Fingers push and turn this grip to lock a router module, and it must also hide the return spring under it. Distances are in mm forward from the module's chassis face.

1. It is fixed to a screw with a 3 mm shank. Undone, the shank's shoulder stands at 14.5, and a knurled stem 2.5 across goes on from there, to be riveted.
2. The screw moves 4 back to lock.
3. A fixed guide, 7.5 across, ends at 10.5. When locked, the grip must seat on it and clamp. The screw floats 0.25 sideways.
4. The spring, 5.5 across, pushes forward between guide and grip. It stands in a bore in the guide's end, 5.8 across and 4.1 deep, which takes all of it when locked.
5. Room: 11 across round the screw's axis, and 30 forward.
6. A stuck screw must yield to a screwdriver.
7. It bears 50 N outward; 4,000 a year.

The grip is a cup. Its 8.0 mm pocket runs over the 7.5 mm guide with the screw's 0.25 mm float. The pocket is 4.5 mm deep: 4 mm of travel plus 0.5 mm of overlap when undone, so the spring never shows. When locked, the pocket's floor seats on the guide.

Outside it is 10 mm across, knurled, and 7.5 mm long, which leaves a 1 mm sleeve wall. The floor is 2.2 mm thick, with a 2.45 mm hole for the pressed stem, countersunk to 3.5 mm for the rivet. A recess, 4 mm across and 0.8 mm deep, keeps the rivet below the end face, and a slot of 1 x 0.8 mm crosses it for the screwdriver.

Free-cutting steel turns and knurls cleanly; nickel protects it from hands. The cup is turned, its end finished in a second set-up, and the slot milled.

The model, in OpenSCAD:

```openscad
// Knob. Origin on the rim of the sleeve, which runs on the ferrule and hides the spring; the outside is knurled.

$fn = 96;
eps = 0.01;

THUMB_STROKE = 4;
KNOB_D = 10;
KNOB_L = 7.5;
EDGE_BREAK = 0.4;
FERRULE_D = 7.5;
FLOAT = 0.25;  // of the screw, each way
OVERLAP = 0.5;  // of the knob's sleeve on the ferrule, undone
KNOB_BORE = FERRULE_D + 2 * FLOAT;
KNOB_POCKET = OVERLAP + THUMB_STROKE;
DRIVER_W = 1;  // slot for a screwdriver, over the sunk rivet
DRIVER_DEPTH = 0.8;
RIVET_ROOM = 4;
KNOB_HOLE = 2.45;
RIVET_D = 3.5;

module body() {
    hull() {
        cylinder(d = KNOB_D - 2 * EDGE_BREAK, h = KNOB_L);
        translate([0, 0, EDGE_BREAK])
            cylinder(d = KNOB_D, h = KNOB_L - 2 * EDGE_BREAK);
    }
}

module rivet_hole() {
    cylinder(d = KNOB_HOLE, h = KNOB_L);
    // 90 degree countersink
    translate([0, 0, KNOB_L - DRIVER_DEPTH - RIVET_D / 2])
        cylinder(r1 = 0, r2 = RIVET_D / 2 + eps, h = RIVET_D / 2 + eps);
}

module knob() {
    difference() {
        body();
        translate([0, 0, -eps])
            cylinder(d = KNOB_BORE, h = KNOB_POCKET + eps);
        translate([0, 0, KNOB_L - DRIVER_DEPTH])
            cylinder(d = RIVET_ROOM, h = DRIVER_DEPTH + eps);
        rivet_hole();
        translate([-DRIVER_W / 2, -KNOB_D / 2 - eps, KNOB_L - DRIVER_DEPTH])
            cube([DRIVER_W, KNOB_D + 2 * eps, DRIVER_DEPTH + eps]);
    }
}

knob();
```
